Design the lid panel for a blanket chest that is also a bench. A 600 N sitter rests on it when it is shut. The walls below measure 960 x 380 mm outside and 930 x 350 mm inside, and their rear face must stay flush with the lid's rear edge. There is no separate handle; people lift the front edge by hand.

Measured from the middle of the rear edge, three bought hinge cups sit at 0 and 417 mm either side, 21.5 mm forward. Each cup is 34.6 mm across and 11.5 deep, with two 3.5 x 14 screws 48 mm apart, 6 mm further forward. A stay bracket takes two more such screws, 447.5 mm to the right, 116 and 148 mm forward.

The stay is sized for a lid panel of 5 kg at most. The look is beech, the carton takes 1100 x 480 mm, and we need 20,000 a year.

Thickness comes first. A cup 11.5 mm deep needs a 12.5 mm bore, so 12 mm board is out. An 18 mm panel of this size weighs 5.1 kg, which is too much for the stay. At 15 mm it weighs 4.3 kg and keeps 2.5 mm under each cup.

Under the sitter, a 300 mm strip across the 350 mm span sees 600 x 350 / 4 = 52,500 N·mm, or 4.7 MPa. Beech-faced MDF carries that easily.

I saw the panel to 998 x 398 mm and edge it all round with 1 mm strip, to 1000 x 400. It then overhangs the walls by 20 mm at the front and ends, which gives fingers something to lift, and is flush behind. All bores are in the underside: three of 35 mm for the cups, and eight pilots, 2.5 mm across and 12.5 deep, for the cup and bracket screws.

The model, in CadQuery:

```python
"""Lid panel without its edging, underside up. The origin is the middle of the edged lid's rear edge; y runs forward."""

import cadquery as cq

LENGTH, DEPTH = 1000, 400  # lid and base
INSIDE_L = 930
BOARD = 15
BAND = 1
PITCH = 32  # the cabinet maker's 32 mm hole system
PILOT = 2.5
PILOT_DEPTH = 12.5
HINGE_X = (-417, 0, 417)
CUP_D, CUP_EDGE = 35, 21.5
CUP_BORE = 12.5
CUP_SCREWS = [(x, CUP_EDGE + 6) for x in (-24, 24)]
EYE_T = 4
ARM_OFFSET = 9
PLAY = 0.2
LUG_T = 4
LUG_OFFSET = 2.5
POST_H = 13  # height of the stay's post on the right wall
LID_BRACKET_EDGE = 132
SHOULDER_L = EYE_T + 2 * PLAY
LOWER_Z = POST_H + SHOULDER_L / 2  # middle planes of the stay's two arms, from the right wall's inner face
UPPER_Z = LOWER_Z + ARM_OFFSET
LUG_Z = UPPER_Z - SHOULDER_L / 2
CUP_HOLES = [(x + px, py) for x in HINGE_X for px, py in CUP_SCREWS]
LID_BRACKET_X = INSIDE_L / 2 - LUG_Z + LUG_T / 2 + LUG_OFFSET
BRACKET_HOLES = [(LID_BRACKET_X, LID_BRACKET_EDGE + y * PITCH / 2) for y in (-1, 1)]

lid = (
    cq.Workplane("XY", origin=(0, BAND, -BOARD))
    .box(LENGTH - 2 * BAND, DEPTH - 2 * BAND, BOARD, centered=(True, False, False))
    .faces(">Z")
    .workplane(origin=(0, 0, 0))
    .pushPoints([(x, CUP_EDGE) for x in HINGE_X])
    .hole(CUP_D, CUP_BORE)
    .faces(">Z")
    .workplane(origin=(0, 0, 0))
    .pushPoints(CUP_HOLES + BRACKET_HOLES)
    .hole(PILOT, PILOT_DEPTH)
)

result = lid
```
